When a crossed-leg garden chair opens, its inner legs must come to rest against a bar fixed across the outer legs. The outer legs are 28 mm thick and 424 mm apart over their outside faces; the bar lies on their straight edges, 35 mm from the legs' common pivot axis. The inner legs, centred 168 mm either side of the middle, cross at 77 degrees. Their bearing edges pass 21 mm from the pivot axis and offer a flat 22 mm wide.

Under the sitter, each inner leg pushes with up to 2.03 kN, nearly along the outer leg. The bar may stand out 25 mm at most from the legs' edges. Two are used per chair, 4,000 a year, outdoors.

Nearly all the load tries to slide the bar along the legs, so the fixing matters as much as the section. I use moulded beech strip, 48 × 18 mm, sawn to 424 mm so that it covers both outer legs.

The bearing edge is bevelled 13 degrees to meet the inner legs flat over about 16 mm. Pressure there is 2,030 / (22 × 16) = 5.8 MPa. The inner legs push 30 mm inboard of the outer legs' centres, which bends the bar with 61 N m, about 9 MPa over its 48 mm depth.

Each end has a blind hole for a 12 mm dowel, 14 mm deep, between two countersunk 4.5 mm screw holes. The dowel takes shear and the screws clamp the glue joint. On the dowel's 13 mm in the bar, the full thrust alone would give 13 MPa. The outer face's edges are eased 2 mm.

The model, in CadQuery:

```python
"""Stop rail.

x runs along the outer legs from the bearing edge, away from the pivot; y = 0 is the face
on the legs, z = 0 the middle of the chair. The pivot axis lies at x = -9.9, y = 35.
"""

from math import radians, tan
import cadquery as cq

LEFT, RIGHT = 1, -1
SIDES = (LEFT, RIGHT)
BOARD = 28  # planed thickness of legs, seat frame, arms and links
EASE = 2
DOWEL_HOLE = 12.1
STOP_SCREW = (4, 45)
SCREW_HOLE = 4.5
SEAT_REAR_W = 364
SEAT_GAP = 2
LEG_INSIDE = SEAT_REAR_W / 2 + SEAT_GAP
LEG_Y, LEG_OUTSIDE = LEG_INSIDE + BOARD / 2, LEG_INSIDE + BOARD
LEG_ANGLE = 61
SHORT_ANGLE = 42
STOP_W, STOP_T, STOP_SCREW_XS = 48, 18, (12, 38)
STOP_DOWEL_X = 25
DOWEL_IN_STOP = 13
STOP_DOWEL_DEPTH = DOWEL_IN_STOP + 1
STOP_BEVEL = 15.5  # the land that bears flat on the short legs
CROSSING = radians(180 - SHORT_ANGLE - LEG_ANGLE)
STOP_BEVEL_DROP = STOP_BEVEL / tan(CROSSING)
STOP_SECTION = [(0, -STOP_T), (STOP_W, -STOP_T), (STOP_W, 0), (STOP_BEVEL_DROP, 0), (0, -STOP_BEVEL)]


def stop_screw_places():
    return [(x, side * LEG_Y) for side in SIDES for x in STOP_SCREW_XS]


def stop_dowel_places():
    return [(side * LEG_Y, STOP_DOWEL_X) for side in SIDES]


rail = (
    cq.Workplane("XY")
    .polyline(STOP_SECTION)
    .close()
    .extrude(LEG_OUTSIDE, both=True)
    .faces("<Y")
    .edges()
    .fillet(EASE)
)
rail = (
    rail.copyWorkplane(cq.Workplane("XZ", origin=(0, -STOP_T, 0)))
    .pushPoints(stop_screw_places())
    .cskHole(SCREW_HOLE, 2 * STOP_SCREW[0], 90)
)
rail = (
    rail.copyWorkplane(cq.Workplane("ZX"))
    .pushPoints(stop_dowel_places())
    .hole(DOWEL_HOLE, STOP_DOWEL_DEPTH)
)

result = rail
```
